- Needed: 10,000 a year, for nail nippers that are washed and steam sterilised at 134 °C.
- The part carries the right jaw and left handle, and turns inside the opposite lever.
- Datum: pivot axis at mid depth; x right, y toward the tips, z up; mm.
- Opposite lever: a slot 4.4 high, centred on z 0, ending at y 10 left of x −0.4 and at y −10 right of x 0.6, with R0.5 roots, and open beside those ends. The cheeks over it end on lines through (0, ±12.1) that fall 30° toward +x.
- Pivot journal: 4.97 diameter.
- Motion: 17° clockwise from shut, then a firm stop.
- Cutting edges meet on x 0, z 4.5, from y 13.6 to 31.
- Return spring: M2 screw at (−16.1, −60), on a face leaning 12.5° inward toward the front.
- Latch: a hook 1.5 thick catches a 1.5 pin at (−11.6, −102.8).
- Squeeze: 250 N at y −75, with the nail anywhere on the edge.

Everything passes through a tongue that must fit a 4.4 mm slot. I make it 4.38 mm thick, lapped to its own slot, because side play would let the edges pass each other. Just behind the throat it is about 5.7 mm wide. Without counting the thicker shoulder, 250 N × 64 mm gives about 680 MPa there. That calls for 420 stainless, forged and hardened right through, with an R3.3 throat and R0.3 shoulder roots.

The tongue's front face lies at y 8.5, so its outer corner reaches the slot's end at y 10 after 17 degrees. That corner is chamfered to clear the slot's round root. The shoulders slant at 30 degrees, 0.4 mm from the cheeks; square ones would run into them on opening. About 7 degrees open, though, a cheek's corner comes within 0.33 mm of the shoulder, where an R0.5 root would stand 0.03 mm above the tongue, against 0.01 mm of play, and rub by 0.02 mm. So I make the shoulder roots R0.3, which end 0.03 mm short of that corner. A smaller root concentrates the stress more, so I go no smaller.

The jaw has a flat upper face and an R5 hollow below, which meet in a 30 degree edge. At the handle's end a 1.7 mm slot takes the hook, with a countersunk hole across it for the catch pin.

CAD program (FreeCAD, mm):

```python
"""Inner lever. Right jaw, tongue and left handle."""

import FreeCAD as App
import Part
from FreeCAD import Vector
from math import atan2, copysign, cos, degrees, radians, sin, tan

tip_y, half_width, root_y = 31, 6.3, -14.5
thickness = 9
flank_y, flank_r, flank_angle = 7, 140, 5
seam_y, seam_angle, seam_gap, seam_chamfer = 12.3, 30, 0.4, 0.4
heel_r = 1.1  # inside corner at the foot of the ramp behind the cutting edge
step_y, step_angle, step_slope = -12.4, 25, 40  # where the flat of the head drops to the handle
slot = 4.4
slot_end = 10
tongue_play = 0.02
root_r = 0.5  # of the opposite lever's slot
shoulder_r = 0.3  # ends short of the cheeks' corners, which pass 0.33 from the shoulders
tongue_r, throat_r, tongue_rear, opening = 1.5, 3.3, -9.2, 17
pivot_d = 5
hollow_y, hollow_r, hollow_fillet, edge_angle = 12.6, 5, 1, 30
slope_y, jaw_slope = 13, 25
heel_relief, heel_ramp = 0.2, 0.4  # only the edges meet; the heels stand back right up to the face
handle_rows = [(-11, -0.5, 6, 4.4), (-16, 0.3, 6.5, 4.4), (-23, 1.9, 8.6, 4.4), (-31, 5.1, 11.8, 4.3),
               (-40, 8.7, 15.5, 4.2), (-49, 12.1, 18.7, 4.2), (-58, 14.6, 21.2, 4.2), (-67, 16.5, 22.6, 4.2),
               (-76, 17.3, 23.1, 4.2), (-85, 16.5, 22.5, 4.2), (-93, 13, 20.7, 4.4), (-101, 7, 17.9, 4.9),
               (-109, 6, 13.9, 5)]
ridge, inner_round, draft = 2.9, 1.5, 7
grip_start, grip_pitch, scallops = 25.5, 9.5, 7
scallop_r, scallop_depth = 5, 0.6
notch_r, notch_lift, notch_angle = 1.8, 2.8, 47
seat_at, seat_angle, seat_length = (16.1, -60), 12.5, 8
front_r, shank_angle, shank_length, neck_r, neck_angle = 70, 22, 22.5, 20, 10
bow_r, bow_angle, lug_fillet, lug_angle, lug_r, end_r, end_angle = 60, 33, 3.5, 165, 3.8, 2.5, 55
screw_d = 2
screw_pitch = 0.4
tap_depth, drill_depth = 2.9, 4.1
hinge_x = 11.6
hinge_y = -102.8
lug_slot, lug_floor, floor_angle, saw_r, saw_end = 1.7, 4.05, 25, 12.5, 2
pin_hole = 1.55
pin_head = 2.3
top, tongue, tap_drill = thickness / 2, slot - tongue_play, screw_d - screw_pitch
edge_y = hollow_y + hollow_fillet
seam_shift = seam_gap / 2 / cos(radians(seam_angle))
shoulder_y = seam_y + seam_shift
shoulder = shoulder_y * cos(radians(seam_angle))
stop_y = (slot_end - half_width * sin(radians(opening))) / cos(radians(opening))  # this corner ends the opening

origin = Vector(0, 0, 0)
x_dir, y_dir, z_dir = Vector(1, 0, 0), Vector(0, 1, 0), Vector(0, 0, 1)


def way(angle):
    """Unit vector at an angle from +x."""
    return Vector(cos(radians(angle)), sin(radians(angle)), 0)


def crossing(a, a_angle, b, b_angle):
    a, b, across = Vector(*a), Vector(*b), way(b_angle + 90)
    return a + way(a_angle) * ((b - a).dot(across) / way(a_angle).dot(across))


def run(start, heading, moves):
    """Tangent edges and their end: a number is a straight, a pair is a radius and a turn to the left."""
    start, edges = Vector(*start), []
    for move in moves:
        if isinstance(move, tuple):
            radius, turn = move
            side = heading + copysign(90, turn)
            centre = start + way(side) * radius
            middle = centre - way(side + turn / 2) * radius
            end = centre - way(side + turn) * radius
            edges.append(Part.Arc(start, middle, end).toShape())
            heading += turn
        else:
            end = start + way(heading) * move
            edges.append(Part.LineSegment(start, end).toShape())
        start = end
    return edges, start


def centred_box(width, length, height):
    return Part.makeBox(width, length, height, Vector(-width / 2, -length / 2, -height / 2))


def placed(shape, place):
    shape = shape.copy()
    shape.Placement = place * shape.Placement
    return shape


def plan():
    """Machined outline of the lever with its jaw on the left, as a prism through the whole depth."""
    shank, neck = run(seat_at, 90 + seat_angle, [seat_length / 2, (front_r, shank_angle - seat_angle), shank_length,
                                                 (neck_r, neck_angle - shank_angle)])
    bow, end = run(seat_at, seat_angle - 90, [seat_length / 2, (bow_r, -bow_angle),
                                              (lug_fillet, 90 + bow_angle - seat_angle - lug_angle),
                                              (lug_r, lug_angle), (end_r, end_angle), 20])
    throat = crossing(neck, 90 + neck_angle, (0, tongue_rear), -opening)
    heel = Vector(-heel_relief, stop_y, 0)
    ramp_foot = Vector(-heel_relief, edge_y - heel_ramp, 0)
    tip = Vector(0, tip_y, 0)

    # The flank runs on into an arc that ends at the tip
    flank, flank_end = run((-half_width, flank_y), 90, [(flank_r, -flank_angle)])
    chord = tip - flank_end
    half_turn = degrees(atan2(chord.y, chord.x)) - (90 - flank_angle)
    nose_r = chord.Length / 2 / sin(radians(abs(half_turn)))
    nose, _ = run(flank_end, 90 - flank_angle, [(nose_r, 2 * half_turn)])

    back = Part.makePolygon([neck, throat, crossing(throat, -opening, (-half_width, 0), 90),
                             Vector(-half_width, flank_y, 0)])
    front = Part.makePolygon([tip, Vector(0, edge_y, 0), ramp_foot, heel, Vector(half_width, stop_y, 0),
                              Vector(half_width, root_y, 0), Vector(end.x, root_y, 0), end])
    outline = Part.Face(Part.Wire(back.Edges + flank + nose + front.Edges + bow[::-1] + shank))
    outline = outline.extrude(z_dir * (2 * thickness)).translated(z_dir * -thickness)
    for at, r in [(heel, tongue_r), (throat, throat_r), (ramp_foot, heel_r)]:
        corner = min(outline.Edges, key=lambda e: e.CenterOfMass.distanceToPoint(at))
        outline = outline.makeFillet(r, [corner])
    return outline


def waisted(waist, rim, flare):
    """A round body through the lever's depth that flares toward both faces."""
    middle = [(waist, z) for z in sorted({flare - top, top - flare})]
    profile = [(0, -top), (rim, -top), *middle, (rim, top), (0, top), (0, -top)]
    return Part.Face(Part.makePolygon([Vector(x, 0, z) for x, z in profile])).revolve(origin, z_dir, 360)


def rivet(d, head):
    """A shank with a 90 degree countersunk head in each face."""
    return waisted(d / 2, head / 2, (head - d) / 2)


def handle():
    """The right handle as forged: a rounded bar with scallops across its crest and notches along both edges."""
    slope = tan(radians(draft))
    sections = []
    for y, inner, crest, h in handle_rows:
        outside = [(crest, 0), (crest - slope * h / 2, h / 2), (crest - ridge / 2, h)]
        inside = [(inner + inner_round, h), (inner + slope * h, h * 0.8), (inner, 0)]
        upper = [Vector(x, y, z) for x, z in outside + inside]
        lower = [Vector(p.x, y, -p.z) for p in reversed(upper)]
        span = crest - ridge / 2 - inner - inner_round
        edges = []
        for poles, knot in [(upper, ridge / 2), (lower, span - ridge / 2)]:
            curve = Part.BSplineCurve()
            curve.buildFromPolesMultsKnots(poles, [4, 2, 4], [0, knot, span], False, 3)
            edges.append(curve.toShape())
        sections.append(Part.Wire(edges))
    bar = Part.makeLoft(sections, True, False, False, 8)

    crest_curve = Part.BSplineCurve()
    crest_curve.interpolate([Vector(crest, y, 0) for y, _, crest, _ in handle_rows])
    line = crest_curve.toShape()
    marks = [line.getParameterByLength(grip_start + k * grip_pitch / 2) for k in range(2 * scallops - 1)]
    places = [App.Placement(line.valueAt(u), App.Rotation(Vector(0, -1, 0), line.tangentAt(u))) for u in marks]

    scallop = waisted(scallop_r, scallop_r + slope * top, top).translated(x_dir * (scallop_r - scallop_depth))
    for place in places[::2]:
        bar = bar.cut(placed(scallop, place))

    notch = Part.makeCylinder(notch_r, 2 * thickness, Vector(-thickness, 0, notch_lift), x_dir)
    notch = notch.rotated(origin, y_dir, notch_angle)
    for place in places[1::2]:
        for flip in (0, 180):
            bar = bar.cut(placed(notch.rotated(origin, x_dir, flip), place))
    return bar


def lever():
    """The lever before its joint is cut, with the jaw on the left."""
    head = centred_box(2 * half_width, 2 * tip_y, thickness)
    for side in (1, -1):
        normal = way(step_angle - 90) * sin(radians(step_slope)) + z_dir * (side * cos(radians(step_slope)))
        head = head.cut(Part.makeCylinder(2 * tip_y, 2 * tip_y, Vector(half_width, step_y, side * top), normal))

    body = handle().common(centred_box(2 * tip_y, 8 * tip_y, thickness))  # the lug is faced level with the head
    body = body.fuse(head).common(plan())

    # Slope under the jaw, and the hollow whose ground roof is the edge's bevel
    slope_top = (tip_y - slope_y) * tan(radians(jaw_slope)) - top
    under_jaw = Part.Face(Part.makePolygon([
        Vector(-half_width, slope_y, -top),
        Vector(-half_width, tip_y, -top),
        Vector(-half_width, tip_y, slope_top),
        Vector(-half_width, slope_y, -top),
    ])).extrude(x_dir * (2 * half_width))
    hollow_centre = Vector(0, top, 0) + way(edge_angle - 90) * hollow_r
    roof = Part.Arc(Vector(hollow_r, 0, 0), Vector(0, 0, hollow_r), Vector(-hollow_r, 0, 0)).toShape()
    walls = Part.makePolygon([Vector(-hollow_r, 0, 0), Vector(-hollow_r, 0, -thickness),
                              Vector(hollow_r, 0, -thickness), Vector(hollow_r, 0, 0)])
    hollow = Part.Face(Part.Wire([roof] + walls.Edges)).extrude(y_dir * tip_y)
    hollow = hollow.makeFillet(hollow_fillet, [e for e in hollow.Edges if e.BoundBox.YMax < hollow_fillet])
    hollow = hollow.translated(Vector(hollow_centre.x, hollow_y, hollow_centre.y))
    body = body.cut(under_jaw).cut(hollow)

    # Sawn slot and pin hole of the lug
    # the slot's floor leans with the handle's back
    hinge = Vector(hinge_x, hinge_y, 0)
    saw_travel = 2 * (saw_end + saw_r)
    saw_start = hinge + way(-floor_angle) * lug_floor + way(90 - floor_angle) * (saw_end - saw_travel)
    saw_path, _ = run(saw_start, 90 - floor_angle, [saw_travel, (saw_r, 180), saw_travel, (saw_r, 180)])
    saw_cut = Part.Face(Part.Wire(saw_path)).extrude(z_dir * lug_slot).translated(z_dir * (-lug_slot / 2))
    body = body.cut(saw_cut).cut(rivet(pin_hole, pin_head).translated(hinge))

    # Blind M2 thread for the leaf
    for d, depth in [(screw_d, tap_depth), (tap_drill, drill_depth)]:
        body = body.cut(Part.makeCylinder(d / 2, depth, Vector(*seat_at), way(seat_angle)))
    return body


def chamfer_pair(centre, across, height, size, length):
    """Square bars on edge, above and below the centre, that cut a chamfer along each of two edges."""
    bars = []
    for z in (height, -height):
        middle = centre + z_dir * z
        corners = [middle + across * size, middle + z_dir * size, middle - across * size, middle - z_dir * size]
        bars.append(Part.Face(Part.makePolygon(corners + corners[:1])).extrude(length))
    return Part.makeCompound(bars)


def seam_chamfers(y, start):
    """A V in each face along the seam that crosses the middle line at +y."""
    along = way(-seam_angle)
    return chamfer_pair(Vector(0, y, 0) + along * start, way(90 - seam_angle), top, seam_chamfer,
                        along * (2 * half_width))


def recess(width, length, floor):
    """What a cutter with round corners leaves under a level floor."""
    block = Part.makeBox(width, length, thickness, Vector(-width / 2, -length / 2, floor - thickness))
    return block.makeFillet(shoulder_r, [e for e in block.Edges if e.BoundBox.ZMin > floor - shoulder_r])


part = lever().mirror(origin, x_dir)

# Tongue, lapped to its own box, between slanted shoulders with round roots
room = recess(tip_y, 2 * shoulder, -tongue / 2)
for flip in (0, 180):
    part = part.cut(room.rotated(origin, x_dir, flip).rotated(origin, z_dir, -seam_angle))

# Its stop is chamfered to clear the root of the slot
stop_chamfers = chamfer_pair(Vector(-half_width / 2, stop_y, 0), y_dir, tongue / 2, root_r, x_dir * -half_width)
part = part.cut(stop_chamfers)

grooves = seam_chamfers(shoulder_y, -1)
for turn in (0, 180):
    part = part.cut(grooves.rotated(origin, z_dir, turn))

part = part.cut(Part.makeCylinder(pivot_d / 2, 2 * thickness, Vector(0, 0, -thickness)))

result = part.removeSplitter()
Part.show(result)
```
